Close the top, rear and underside of a drive head that stands on two column ribs. Datum: the head's front face (x = 0, rearward), its middle (y = 0) and its shafts' height (z = 0).

The end walls' inner faces are 318 mm apart; the walls reach from z = -134.5 to 44.5 and back to x = 137. The front plate is 8 mm thick, goes down to -134.5, and has M3 threads in its top edge, 43.3 high, at x = 4, y = ±106. The floor's rear edge, at x = 134.8, has M3 threads at y = ±106, z = -76.5. The ribs come up through the underside, out to y = ±116 and back to x = 74.5. A 20 mm plug sits in the underside at (95, -100). The drive reaches back to x = 101.

Technicians take the part off to change belts, with the head in place. It bears no load and is wiped with alcohol. 40 a year.

It has to come off without touching the ribs, so it is a channel that slides away to the rear. The cut-out in its underside is open to the front, 242 mm wide, and reaches back to x = 77; the ribs keep 5 mm at each side and 2.5 behind.

One piece of 1.2 mm brushed stainless 304, laser cut and bent twice, makes all three faces. The bends stiffen it, and there is no seam to wipe round. At 317.4 mm wide it has 0.3 mm of play at each end wall. The top lies on the front plate's edge, and the underside starts 0.5 mm behind that plate.

Four M3 screws hold it, two on top and two at the rear. The inside bend radius is 4 mm. The outer cut edges are broken by 0.25 mm for the hands that lift it off.

CAD program (CadQuery, mm):

```python
"""Head cover. Top, rear and underside in one; origin on the head's face."""

import cadquery as cq

CLEARANCE = {2: 2.4, 3: 3.4, 4: 4.5, 5: 5.5, 6: 6.6}
PLATE = 8  # the aluminium tooling plate of the structure
SKIN = 1.2
EDGE_BREAK = 0.25  # of the cut edges that a hand meets. The covers' blanks get it on both faces from a flap wheel; only the outer face's is drawn
TUBE_R = 2
STAND_H = 467
MESH_Z = STAND_H - TUBE_R
FOOT_H = 15
BASE_Z = MESH_Z + FOOT_H + PLATE  # top of the base plate, on which the ribs stand: their height counts from here
FACE_X = 155
REAR_X = 231
COLUMN_W = 242
RIB_H = 664
SHAFT_Z = 1233.5
HEAD_W, HEAD_D, HEAD_TOP, HEAD_BOTTOM, HEAD_SIDE_T, HEAD_R = 330, 137, 44.5, -134.5, 6, 6
HEAD_INNER = HEAD_W - 2 * HEAD_SIDE_T
FLOOR_T = 10
FLOOR_V = BASE_Z + RIB_H + FLOOR_T / 2 - SHAFT_Z
COVER_REAR = HEAD_D - 1
FLOOR_REAR_SCREWS_Y = (-106, 106)
TOP_SCREWS_Y = (-106, 106)
PLUG_D, PLUG_AT = 20, (95, -100)

inner_r = HEAD_R - 2
outer_r = inner_r + SKIN

# the section of the bent sheet: along the outside, then back along the inside
cover = (
    cq.Workplane("XZ")
    .moveTo(PLATE + 0.5, HEAD_BOTTOM)
    .lineTo(COVER_REAR - outer_r, HEAD_BOTTOM)
    .tangentArcPoint((outer_r, outer_r))
    .lineTo(COVER_REAR, HEAD_TOP - outer_r)
    .tangentArcPoint((-outer_r, outer_r))
    .lineTo(0, HEAD_TOP)
    .lineTo(0, HEAD_TOP - SKIN)
    .lineTo(COVER_REAR - outer_r, HEAD_TOP - SKIN)
    .tangentArcPoint((inner_r, -inner_r))
    .lineTo(COVER_REAR - SKIN, HEAD_BOTTOM + outer_r)
    .tangentArcPoint((-inner_r, -inner_r))
    .lineTo(PLATE + 0.5, HEAD_BOTTOM + SKIN)
    .close()
    .extrude(HEAD_INNER / 2 - 0.3, both=True)
)

# round the column
column = (
    cq.Workplane("XY", origin=(0, 0, HEAD_BOTTOM))
    .box(REAR_X - FACE_X + 1, COLUMN_W, SKIN, centered=(False, True, False))
    .edges(">X and |Z")
    .fillet(2)
)
cover = cover.cut(column)

# the rim of the outer skin, without the lines where the bends begin and end
bends = cover.edges(cq.selectors.RadiusNthSelector(-1))
cover = (
    cover.faces(">Z or <Z or >X")
    .edges()
    .filter(lambda e: e.BoundingBox().ylen < 1 or e.Center().x < COVER_REAR - HEAD_R or e.geomType() != "LINE")
    .add(bends)
    .chamfer(EDGE_BREAK)
)

plug = cq.Workplane("XY", origin=(0, 0, HEAD_BOTTOM)).center(*PLUG_AT).circle(PLUG_D / 2).extrude(SKIN)
top_screws = (
    cq.Workplane("XY", origin=(PLATE / 2, 0, HEAD_TOP))
    .pushPoints([(0, y) for y in TOP_SCREWS_Y])
    .circle(CLEARANCE[3] / 2)
    .extrude(-SKIN)
)
rear_screws = (
    cq.Workplane("YZ", origin=(COVER_REAR, 0, FLOOR_V))
    .pushPoints([(y, 0) for y in FLOOR_REAR_SCREWS_Y])
    .circle(CLEARANCE[3] / 2)
    .extrude(-SKIN)
)

result = cover.cut(plug).cut(top_screws).cut(rear_screws)
```
